A drone's flight controller, 78 × 43 × 28 mm and 95 g, needs an open-topped housing on a flat tray, with a 3 mm foam pad under the controller. Tray and lid each have four 2.6 mm holes on a 96 × 52 mm rectangle about the centre; the controller's plugs leave from its front and rear faces, 11 and 19 mm above its base and up to 15 mm off centre. Past each side of the housing, 33 mm from its centre line and 26 to 38 mm above the tray, run power leads of up to 4 mm that must be held but lift out by hand. The body leaves 80 mm of width and 50 mm of height, the load is only 3.8 g, and 150 a year are wanted.

Thin walls, screw posts and cable hooks in one piece, at 150 a year, point to laser-sintered PA12: no tool, and no supports under the hooks.

The box measures 104 × 60 × 42 mm with 1.2 mm walls and floor. The controller on its pad ends about 32 mm up, so the lid stays clear of it.

Four 6.6 mm posts stand on the 96 × 52 mm pattern. Each has a 1.7 mm pilot hole, 10 mm deep, at both ends; thread-forming screws hold the tray below and the lid above, without inserts.

Each end wall has an opening 42 mm wide, from 10 to 28 mm up, which covers both rows of plugs.

Two hooks on each side carry the passing leads. Their slots are 4.4 mm wide for a 4 mm lead and open at the top, so leads stack in them and lift out. Over the hooks the box is 73.6 mm wide.

The model, in OpenSCAD:

```openscad
// Avionics box.

$fn = 96;
eps = 0.01;

BOX_SIZE = [104, 60, 42];
BOX_SCREWS = [96, 52];
BOX_FLOOR = 1.2;
// on the box's sides, for the leads that pass it
HOOK_X = 32;
HOOK_Y = 33;
HOOK_Z = 26;
HOOK_SLOT = 4.4;
PILOT = 1.7;  // for the 2.2 tapping screws

length = BOX_SIZE[0];
width = BOX_SIZE[1];
height = BOX_SIZE[2];

// A block between these faces.
module block(x0, x1, y0, y1, z0, z1) {
    translate([x0, y0, z0])
        cube([x1 - x0, y1 - y0, z1 - z0]);
}

// A block centred on the z axis, its upright edges rounded by r.
module rounded_block(x, y, z0, z1, r) {
    translate([0, 0, z0])
        linear_extrude(z1 - z0)
            offset(r = r)
                square([x - 2 * r, y - 2 * r], center = true);
}

// A boss or a hole along z.
module rod(d, z0, z1) {
    translate([0, 0, z0])
        cylinder(d = d, h = z1 - z0);
}

module grid(size) {
    for (i = [-1, 1], j = [-1, 1])
        translate([i * size[0] / 2, j * size[1] / 2, 0])
            children();
}

module hook() {
    difference() {
        block(-4, 4, width / 2 - HOOK_Y - 0.5, HOOK_SLOT / 2 + 1.6, -2, 13);
        block(-5, 5, -HOOK_SLOT / 2, HOOK_SLOT / 2, 0, 14);
    }
}

module shell() {
    difference() {
        rounded_block(length, width, 0, height, 4);
        rounded_block(length - 2 * BOX_FLOOR, width - 2 * BOX_FLOOR,
                      BOX_FLOOR, height + eps, 4 - BOX_FLOOR);
    }
}

module box() {
    difference() {
        union() {
            shell();
            grid(BOX_SCREWS) rod(6.6, 0, height);
        }
        grid(BOX_SCREWS) {
            rod(PILOT, -1, 10);
            rod(PILOT, height - 10, height + eps);
        }
        block(-length, length, -21, 21, 10, 28);  // ports for the leads
    }
    for (turn = [0, 180], x = [-HOOK_X, HOOK_X])
        rotate([0, 0, turn])
            translate([x, HOOK_Y, HOOK_Z])
                hook();
}

box();
```
